Some oil vapour from a diffusion pump's top jet strays upwards, towards the customer's coating chamber. A water-cooled hood over that jet must catch it without choking the pump.

Heights are from the hood's seat, a ceramic spacer 24 mm across.
- Jet: leaves a round lip of 102 radius at −114, downwards and outwards at 30° from the axis. The hood must shield the lip but stay out of the jet.
- Air passage: at least 2,700 cm² must stay open between hood and 640 bore, before the water tube's legs are counted.
- Cooling: one 12.7 water tube, bent to a loop 140 by 170 between centrelines, lies on top. It must cool the hood right down to its edge.
- Centre: a 12 rod with a tip 6 across, then a 24 washer and nut. The hood is lowered on and may arrive 4 off centre.
- Quantity 60 a year; press dies can't be paid for.

Every square centimetre the hood covers is lost to pumping, so it is kept just wide enough to shield the lip. At 248 across it leaves π ÷ 4 × (64² − 24.8²) = 2,734 cm² open.

Its edge hangs 11 below the jet's lip, so vapour that turns upwards meets cold metal first. At that depth the jet has spread to a radius of about 108, and the hood's inside is at 122, so the jet passes 14 clear.

The water touches only the top, and the edge is 125 lower. Copper, 2 thick, carries the heat up; steel conducts about an eighth as well. Copper also takes the tube's silver braze. The top is flat to a radius of about 93, so the whole loop of tube lies on it.

It is spun over a former, and the wall widens from 98 to 122 inside so that it comes off. The 15 hole finds the rod's tip from 4.5 aside, and the 24 washer still covers it. The hood is nickel plated.

The part in OpenSCAD (millimetres):

```openscad
// Cold cap.

$fn = 360;

JET_T = 2;
JET_BEND = 6;
COLD_HOLE = 15;

shoulder = [98, 0];
rim = [122, -125];
bend_steps = 24;

// The wall turns down by this angle at the shoulder.
turn = atan2(shoulder[1] - rim[1], rim[0] - shoulder[0]);
bend_centre = shoulder - JET_BEND * [tan(turn / 2), 1];

// The inside of the spun piece, from its centre to its rim, moved out by t.
function cold_cap_line(t = 0) = concat(
    [[COLD_HOLE / 2, t]],
    [for (i = [0 : bend_steps])
        let (a = turn * i / bend_steps)
        bend_centre + (JET_BEND + t) * [sin(a), cos(a)]],
    [rim + t * [sin(turn), cos(turn)]]
);

function reversed(points) =
    [for (i = [len(points) - 1 : -1 : 0]) points[i]];

module cold_cap(t = JET_T) {
    rotate_extrude()
        polygon(concat(cold_cap_line(), reversed(cold_cap_line(t))));
}

cold_cap();
```
